We need a cover for the leftmost 24 mm of a power strip's open front, 20,000 a year. It slides in from the left end of a metal channel; heights count from the channel's middle and depths from its front. The mouth is 42.4 mm high. Ribs 38.4 mm apart lie 2.15 to 3.55 mm deep, and behind them the walls are 41.4 mm apart. A nose on each wall, 17.9 to 19.0 mm from the middle and 5.45 to 8.85 mm deep, must be able to hook the cover, because side loads of 100 N on the strip push the walls apart. A rib 7.45 to 8.85 mm deep joins each nose to its wall and closes the gap between them from behind.

On the right, the next module's tongue reaches 2 mm behind this cover, 5.45 to 6.85 mm deep and 35 mm high. A flat plate stands on the left. Mains wiring lies behind, so the plastic or metal chosen must suit it.

With mains wiring behind it the cover should insulate and resist flame, so I mould it in PC-ABS V0. Slides form the grooves along its top and bottom.

The face is 2 mm thick and 41.9 mm high. The 1.7 mm grooves run on the 1.4 mm ribs. Behind them the edges reach 20.45 mm from the middle, 1.25 mm past the rib tips. Ties 1.2 mm thick stand 2 mm back between nose and wall, 0.25 mm clear of each, so a spreading wall pulls on the cover. Their bevelled ends draw the walls in as it slides home.

A solid block 5.2 mm deep would sink at the face. I core it from behind into two bays, with 1.4 mm webs at the ends and in the middle that tie the two skirts together. Nothing behind the right edge gets in the way of the neighbour's tongue.

The part in FreeCAD (millimetres):

```python
"""Wide blank. Cored from behind; webs at its ends and between the bays tie its two skirts."""

import math

import FreeCAD as App
import Part
from FreeCAD import Vector

HEIGHT = 44.4
LIP = 1
WALL = 1.5
RIB_GAP = 38.4
TIE_T = 1.2
TIE_H = 2
WIDE_BLANK = 24
SEAM = 0.05
SEAM_BEVEL = 0.25
LAP_R = 0.4
FACE_T = 2
SKIRT = 5.2
GROOVE = 1.7
WEB = 1.4
RUN = 0.25
DRAFT, ROOT_R = 0.6, 0.5
FACE_H = HEIGHT - 2 * (LIP + RUN)
NECK_H, HOOK_H, ROOM_H = RIB_GAP - 2 * RUN, HEIGHT - 2 * (WALL + RUN), 35  # over the grooves, over the hooks, between the skirts


def module_block(width):
    """What all modules start from: a face plate, grooves for the housing's ribs, ties for its noses, and a web at the left end."""
    length = width - SEAM
    slope = math.tan(math.radians(DRAFT))
    foot = length / 2
    top = foot - SKIRT * slope
    shoulder = top + SEAM_BEVEL * slope
    side = Part.makePolygon([
        Vector(-foot, -FACE_H / 2, -SKIRT),
        Vector(foot, -FACE_H / 2, -SKIRT),
        Vector(shoulder, -FACE_H / 2, -SEAM_BEVEL),
        Vector(top - SEAM_BEVEL, -FACE_H / 2, 0),
        Vector(-top + SEAM_BEVEL, -FACE_H / 2, 0),
        Vector(-shoulder, -FACE_H / 2, -SEAM_BEVEL),
        Vector(-foot, -FACE_H / 2, -SKIRT),
    ])
    block = Part.Face(side).extrude(Vector(0, FACE_H, 0))

    for height, depth in ((NECK_H, GROOVE), (HOOK_H, SKIRT)):
        recess = Part.makeBox(
            width, FACE_H - height, depth, Vector(-width / 2, height / 2, -FACE_T - depth)
        )
        block = block.cut(recess).cut(recess.mirror(Vector(0, 0, 0), Vector(0, 1, 0)))

    # its bevelled ends draw the walls in as the module enters
    bevel = TIE_T / 2
    outer, inner = HOOK_H / 2, HOOK_H / 2 - TIE_T
    z = -SKIRT - TIE_H
    outline = Part.makePolygon([
        Vector(-length / 2, outer, z),
        Vector(-length / 2, inner + bevel, z),
        Vector(-length / 2 + bevel, inner, z),
        Vector(length / 2 - bevel, inner, z),
        Vector(length / 2, inner + bevel, z),
        Vector(length / 2, outer, z),
        Vector(-length / 2, outer, z),
    ])
    tie = Part.Face(outline).extrude(Vector(0, 0, TIE_H))
    block = block.fuse(tie).fuse(tie.mirror(Vector(0, 0, 0), Vector(0, 1, 0))).removeSplitter()
    laps = [
        e for e in block.Edges
        if abs(e.CenterOfMass.z + SKIRT) < 1e-3 and abs(abs(e.CenterOfMass.y) - inner) < 1e-3
    ]
    block = block.makeFillet(LAP_R, laps)

    web = Part.makeBox(
        WEB, ROOM_H, RUN + WEB, Vector(-length / 2, -ROOM_H / 2, -SKIRT - RUN - WEB)
    )
    return block.fuse(web).removeSplitter()


def room_outline(length, inset, z):
    """Rounded outline of one bay at height z, drawn in by inset."""
    x, y = length / 2 - 2 * ROOT_R, ROOM_H / 2 - 2 * ROOT_R
    arcs = [
        Part.makeCircle(2 * ROOT_R - inset, Vector(cx, cy, z), Vector(0, 0, 1), start, start + 90)
        for cx, cy, start in ((x, y, 0), (-x, y, 90), (-x, -y, 180), (x, -y, 270))
    ]
    edges = []
    for arc, following in zip(arcs, arcs[1:] + arcs[:1]):
        edges += [arc, Part.makeLine(arc.Vertexes[-1].Point, following.Vertexes[0].Point)]
    return Part.Wire(edges)


width = WIDE_BLANK
bays = 2

pitch = (width - SEAM - WEB) / bays
inset = (SKIRT - FACE_T) * math.tan(math.radians(DRAFT))
core = Part.makeLoft(
    [room_outline(pitch - WEB, 0, -SKIRT), room_outline(pitch - WEB, inset, -FACE_T)], True, True
)
core = core.makeFillet(ROOT_R, [e for e in core.Edges if abs(e.CenterOfMass.z + FACE_T) < 1e-3])

result = module_block(width)
for i in range(bays):
    result = result.cut(core.translated(Vector((i - (bays - 1) / 2) * pitch, 0, 0)))
result = result.removeSplitter()
Part.show(result)
```
